On a stair-climbing hand truck, this panel closes the frame between two aluminium uprights and carries the battery and controller behind it. The uprights' inner faces are 328 mm apart; taking their centreline as datum, those faces are flat for 6 mm to the front and rear. The carrier stands on two posts, each 173.8 mm long with its foot 209.6 mm above the floor, 132 mm either side of the middle. An M4 screw enters each post end vertically, 2 mm behind the datum. Carrier and contents weigh about 2 kg and are jolted on every step. Two cross rails on the posts reach forward to 6.5 mm in front of the datum. Cargo leans on the uprights' fronts, 19 mm forward, and must not touch the panel. We need 1,000 a year, for use indoors and in rain.

The panel has to span 328 mm, hold four screws and stay behind the cargo line. I use 1.5 mm 5052-H32, which folds without cracking and welds to the uprights.

Top and bottom edges fold back into flanges 14 mm deep. They stiffen the sheet across its width and give the posts something to screw to. The panel is 177 mm high, which leaves 174 between the flanges, so the posts slip in with 0.1 mm at each end.

The front face sits 8 mm ahead of the datum, 11 mm behind the cargo line, and its back just meets the cross rails. The 4.5 mm screw holes lie 10 mm behind the front face. That puts their edges about 4 mm from the bend, so they are drilled after folding and stay round and in line.

The model, in OpenSCAD:

```openscad
// Back panel. x runs across from the middle, y backward from the front face, which lies 8 mm ahead of the datum, and z up from the lower edge, 208 mm above the floor.

$fn = 96;
eps = 0.01;

SIDES = [-1, 1];  // left, right
UPRIGHT_X = 178;
UPRIGHT_W = 28;
INNER_X = UPRIGHT_X - UPRIGHT_W / 2;
PANEL_Y = -8;
PANEL_LOW = 208;
PANEL_HIGH = 385;
PANEL_T = 1.5;
PANEL_FLANGE = 14;
PANEL_R = 2;
POST_X = 132;
POST_Y = 2;

h = PANEL_HIGH - PANEL_LOW;
t = PANEL_T;
r = PANEL_R;

// A rectangle from the bend centres out to x = end, its two front corners rounded.
module outline(radius, end) {
    bend = r + t;
    hull() {
        for (y = [bend, h - bend])
            translate([bend, y]) circle(radius);
        translate([bend, bend - radius])
            square([end - bend, h - 2 * (bend - radius)]);
    }
}

module section() {
    difference() {
        outline(r + t, PANEL_FLANGE);
        outline(r, PANEL_FLANGE + eps);
    }
}

difference() {
    rotate([90, 0, 90])
        linear_extrude(2 * INNER_X, center = true) section();
    for (s = SIDES)
        translate([s * POST_X, POST_Y - PANEL_Y, -eps])
            cylinder(r = 2.25, h = h + 2 * eps);
}
```
